We need a bracket to carry the brake at the elbow of a lifting arm. Positions are from the elbow's upright axis. A flat steel wall faces forward 90 mm from the axis, between two cheeks 178 mm apart; the bracket mounts on that wall. A 12.7 mm shelf with the brake caliper lies on top of the bracket and is held by two M10 × 25 screws from above, at 105 mm forward and 51 mm either side. Either side of the cylinder, the shelf reaches back to 1 mm from the wall. The brake's cylinder, 75.5 mm square, hangs down through the bracket's level, centred 134 mm forward, and must lift out freely. Braking pulls sideways with about 2.1 kN at 134 mm, 53 mm above the bracket's top. Indoor air with dust. One per arm, 100 a year.

The cylinder hangs where a plain bracket would go, so this one is a fork. A flat plate, 124 mm wide, runs from the wall to 119 mm, with a 79 mm notch that leaves nearly 2 mm each side of the cylinder. Behind it only 5.5 mm of plate remains, because the cylinder's back face is just over 6 mm from the wall; the long weld to the wall does the work there. The prongs leave no room for a bead on top, because the shelf's back edge is only 1 mm from the wall, and an ordinary fillet there would hold the shelf up. The weld is therefore a 5 mm fillet along the whole underside and up both ends, but on top only for 70 mm in the middle, so that it ends 4.5 mm short of each prong and of the shelf on it. That leaves just over 1 mm to the cylinder; a fillet over 6 mm would reach it. The 2.1 kN acts 44 mm out from the wall and 69 mm above the underside. The underside's 124 mm alone, with a 3.5 mm throat, then carries about 10 MPa from bending, 16 MPa from twist and 5 MPa of direct shear, together about 20 MPa, which is little for S355.

Each prong carries one M10 thread. The screws reach 12 mm past the shelf, so 15.9 mm plate holds them fully without nuts underneath. S355 is laser-cut and welded on. The threads are cut after welding, because the weld's pull would otherwise move the shelf, and with it the caliper, off the disc. That doesn't cure a tilt: where the weld has tipped the prongs, shims under the shelf bring the caliper square to the disc.

The model, in CadQuery, with the weld given in a comment; beads and shims aren't drawn:

```python
"""Elbow ledge."""

import cadquery as cq

T16 = 15.88
BRAKE_E = 75.5
BRAKE_WINDOW = 79
DECK_FRONT = 90
PAD_R = 134
SHELF_W = 124
SHELF_SCREWS = [(105, 51), (105, -51)]
LEDGE_END = 119

thickness = T16

half, notch, root = SHELF_W / 2, BRAKE_WINDOW / 2, PAD_R - BRAKE_E / 2 - 0.75
edge = [(DECK_FRONT, half), (LEDGE_END, half), (LEDGE_END, notch), (root, notch)]
# Welded to the wall with a 5 mm fillet: under its whole width, up both ends, and on top only for 70 mm between the prongs, clear of the shelf
ledge = (
    cq.Workplane("XY")
    .polyline([(x, -y) for x, y in edge] + edge[::-1])
    .close()
    .extrude(thickness)
    .edges("|Z and >X")
    .edges("<Y or >Y")
    .fillet(4)
    .faces(">Z")
    .workplane(origin=(0, 0, 0))
    .pushPoints(SHELF_SCREWS)
    .hole(2 * 5)
)

result = ledge
```
